This cover shields the plugs on top of a vertical thruster. Measure from the thruster's axis and the top face of its 170 mm body.

A plug and an oil bladder stand up to 66 mm high and reach 72 mm from the axis. The plug's 12 mm lead rises 42 mm out, turns over, and comes down 122 mm from the axis. An M8 stud stands on the axis, with a shoulder 117 mm above the face for your part to rest on.

Water flows in past the cover to a duct of 348 mm bore, whose edge lies 50 mm below the face. The propeller needs 72,600 mm² of inlet. It works in sea water and must not trap air. Make four a year.

The lead sets the width: at 122 mm from the axis, with 6 mm of its own radius, it needs more than 128 mm. The cover is 280 mm outside and 274 inside, which leaves 9 mm. Its corner bends at 60 mm, so the lead can turn over beneath it.

It is a plain round cup, spun from 3 mm 5052-H32 over one mandrel, which suits four a year.

The skirt ends 22 mm above the body's face. From there to the duct's edge is a sloping gap of 80 mm at a mean radius of 157 mm: 2π × 157 × 80 = 79,000 mm², more than the propeller needs.

A 9 mm hole in the flat crown takes the stud. An 8 mm hole beside it lets air out at the top.

The model, in CadQuery:

```python
"""Heave cap, drawn mouth up: z = 0 is the underside of its crown, 117 above the body's face, and z runs down toward the body."""

import cadquery as cq

CLEAR = {3: 3.4, 4: 4.5, 5: 5.5, 6: 6.6, 8: 9, 10: 11, 12: 13.5, 16: 17.5}

HEAVE_CAP_R = 140
HEAVE_CAP_L = 95
HEAVE_CAP_T = 3
HEAVE_CAP_BEND = 60  # radius at the middle of the sheet
HEAVE_CAP_HOLE = (20, 0)  # it vents
HEAVE_CAP_HOLE_D = 8

thickness = HEAVE_CAP_T
bore_r = CLEAR[8] / 2
inner_r = HEAVE_CAP_R - thickness

# centre of the bend
bend_x = HEAVE_CAP_R - thickness / 2 - HEAVE_CAP_BEND
bend_z = HEAVE_CAP_BEND - thickness / 2

shell = (
    cq.Workplane("XZ")
    .moveTo(bore_r, -thickness)
    .lineTo(bend_x, -thickness)
    .tangentArcPoint((HEAVE_CAP_R, bend_z), relative=False)
    .lineTo(HEAVE_CAP_R, HEAVE_CAP_L)
    .lineTo(inner_r, HEAVE_CAP_L)
    .lineTo(inner_r, bend_z)
    .tangentArcPoint((bend_x, 0), relative=False)
    .lineTo(bore_r, 0)
    .close()
    .revolve(360, (0, 0), (0, 1))
)

vent = (
    cq.Workplane("XY", origin=(0, 0, -thickness - 1))
    .center(*HEAVE_CAP_HOLE)
    .circle(HEAVE_CAP_HOLE_D / 2)
    .extrude(thickness + 2)
)

result = shell.cut(vent)
```
